This screw turns a small gearmotor's rotation into the pull that closes one finger of a robot hand; 800 are needed a year. Measured along the axis from the gearhead's face, a driving tang 0.96 mm thick and 2.6 mm wide reaches to 2.4 mm, a bronze ring of 3 mm bore has its running face at 2.68 mm, and a thrust ball bearing of 3 mm bore and 8 mm outside fills 3.7 to 7.2 mm. Beyond it, in a 5 mm bore, a bronze nut tapped 4-40 UNC and 14.8 mm deep travels with its mouth between 7.6 and 17.6 mm; it pulls away from the motor with 196 N at 62 N mm while running, and with 440 N at rest when somebody forces the finger open.

The load must reach the bearing, not the gearhead, so a 5 mm collar sits between ring and bearing, from 2.7 to 3.7 mm. A pull lands on the bearing; a push lands on the ring, with 0.02 mm of play.

I turn it from quenched and tempered 42CrMo4. Thread, bearing seat and collar come from one chucking, so they run true to each other. The seat is 2.98 mm and the journal 2.97 mm.

The thread ends in a relief 2 mm in diameter, which lets the tool run out before the bearing seat. This is the weakest section: 440 N ÷ 3.14 mm² = 140 MPa, well within this steel.

The screw ends at 21.5 mm. With the nut at its far end, 3.9 mm, or six turns, stay engaged. With the nut fully in, the tip stands 13.9 mm deep, still short of the tapped 14.8.

A slot 1 mm wide and 1.6 mm deep takes the tang and lets the gearhead float axially.

The model, in FreeCAD:

```python
"""Lead screw."""

import FreeCAD as App
import Part
from FreeCAD import Vector

TANG = 1
THRUST_BORE = 3
THRUST_Z = 3.7
JOURNAL_D = 3
SCREW_D = 2.845
SCREW_START = 7.1
SCREW_END = 21.5
SCREW_COLLAR_D, SCREW_COLLAR_Z = 5, THRUST_Z - 1


def turned(profile):
    """Revolves a half section (radius, z) about Z."""
    points = [Vector(r, 0, z) for r, z in profile]
    face = Part.Face(Part.makePolygon(points + points[:1]))
    return face.revolve(Vector(0, 0, 0), Vector(0, 0, 1), 360)


COUPLING_Z, COUPLING_SLOT, SCREW_RELIEF = 1, 1.6, 1.1
JOURNAL = [(JOURNAL_D / 2 - 0.2, COUPLING_Z), (JOURNAL_D / 2 - 0.015, COUPLING_Z + 0.2)]


def screw_section(end):
    return [*JOURNAL, (JOURNAL[1][0], SCREW_COLLAR_Z), (SCREW_COLLAR_D / 2, SCREW_COLLAR_Z), (SCREW_COLLAR_D / 2, THRUST_Z),
            *((THRUST_BORE / 2 - 0.01, z) for z in (THRUST_Z, SCREW_START - SCREW_RELIEF)), (1, SCREW_START - SCREW_RELIEF), (1, SCREW_START),
            (SCREW_D / 2, SCREW_START), (SCREW_D / 2, end - 0.45), (SCREW_D / 2 - 0.45, end)]


end = SCREW_END

screw = turned([(0, COUPLING_Z), *screw_section(end), (0, end)])
slot = Part.makeBox(8, TANG, COUPLING_Z + COUPLING_SLOT, Vector(-4, -TANG / 2, 0))
screw = screw.cut(slot)

result = screw
Part.show(result)
```
